- Joins the rod of a balancing cylinder to a pin on a robot's swinging link. 200 a year.
- Bearing: sealed spherical roller bearing, 40 x 80 x 28 mm, pressed into the eye. Datum: its centre. It must not creep out sideways, and fitters must be able to change it.
- Rod: M27 x 2, 26 mm long, on the line through the datum. Its shoulder, 35 mm across, seats 94 mm from the datum and is drawn up to 80 kN.
- The link's face lies 23 mm from the bearing's mid-plane.
- Pull along the rod: up to 71 kN, when the cylinder's safety disc is about to burst. It varies with every swing.
- Dusty hall.

A pull of 71 kN that comes and goes calls for an even ring of steel round the bearing, with no weld in the path. The eye is milled from S355 block, 40 mm thick, which stays 3 mm clear of the link's face.

Its outer radius is 54 mm, 14 mm beyond the bearing. The two sides of the ring offer about 1,160 mm² together, so the mean stress is 61 MPa; that leaves room for the peaks at the bore.

The seat is 79.98 mm for a press fit. A 6 mm shoulder with a 71 mm opening holds the bearing on one side, and a circlip groove on the other lets it be pressed out again.

From the ring the flanks run straight to a neck 44 mm wide. Its end face takes the rod's shoulder. The M27 hole stops about 11 mm short of the bearing's seat.

CAD program (CadQuery, mm):

```python
"""Rod eye. x runs from the bore's axis toward the rod; z = 0 is the face toward the link, so the bearing's centre, the datum, lies at z = 20."""

import math
import cadquery as cq

EYE_BEARING_D, EYE_BEARING_W, EYE_T = 80, 28, 40  # bearing BS2-2208-2RS
ROD_M = 27
ROD_PITCH = 2
ROD_END = 26
ROD_EYE_R = 54
ROD_EYE_NECK = 94


def drill(m, thread, pitch):
    """A tapped hole from the neck's end toward the bore; threads are plain, at their major diameter."""
    d, depth = m - pitch, thread + 3 * pitch
    return (
        cq.Workplane("XY", origin=(ROD_EYE_NECK, 0, EYE_T / 2))
        .polyline([(0, 0), (0, m / 2), (-thread, m / 2), (-thread, d / 2), (-depth, d / 2), (-depth - 0.3 * d, 0)])
        .close()
        .revolve(360, (0, 0), (1, 0))
    )


def rod_eye_outline():
    """A round end about the origin, with tangents to the corners of the neck."""
    half_neck = 22
    angle = math.atan2(half_neck, ROD_EYE_NECK) + math.acos(ROD_EYE_R / math.hypot(ROD_EYE_NECK, half_neck))
    x, y = ROD_EYE_R * math.cos(angle), ROD_EYE_R * math.sin(angle)
    return (
        cq.Workplane("XY")
        .moveTo(x, -y)
        .lineTo(ROD_EYE_NECK, -half_neck)
        .lineTo(ROD_EYE_NECK, half_neck)
        .lineTo(x, y)
        .threePointArc((-ROD_EYE_R, 0), (x, -y))
        .close()
    )


# The bearing's seat, with a lead-in
block = (
    rod_eye_outline()
    .extrude(EYE_T)
    .faces(">Z")
    .workplane(origin=(0, 0, 0))
    .cboreHole(EYE_BEARING_D - 9, EYE_BEARING_D - 0.02, (EYE_T + EYE_BEARING_W) / 2)
    .faces(">Z")
    .edges(cq.selectors.RadiusNthSelector(0))
    .chamfer(0.8)
)

groove = cq.Workplane("XY", origin=(0, 0, (EYE_T + EYE_BEARING_W) / 2)).circle(83.5 / 2).extrude(2.65)  # DIN 472

result = block.cut(groove).cut(drill(ROD_M, ROD_END + 3, ROD_PITCH))
```
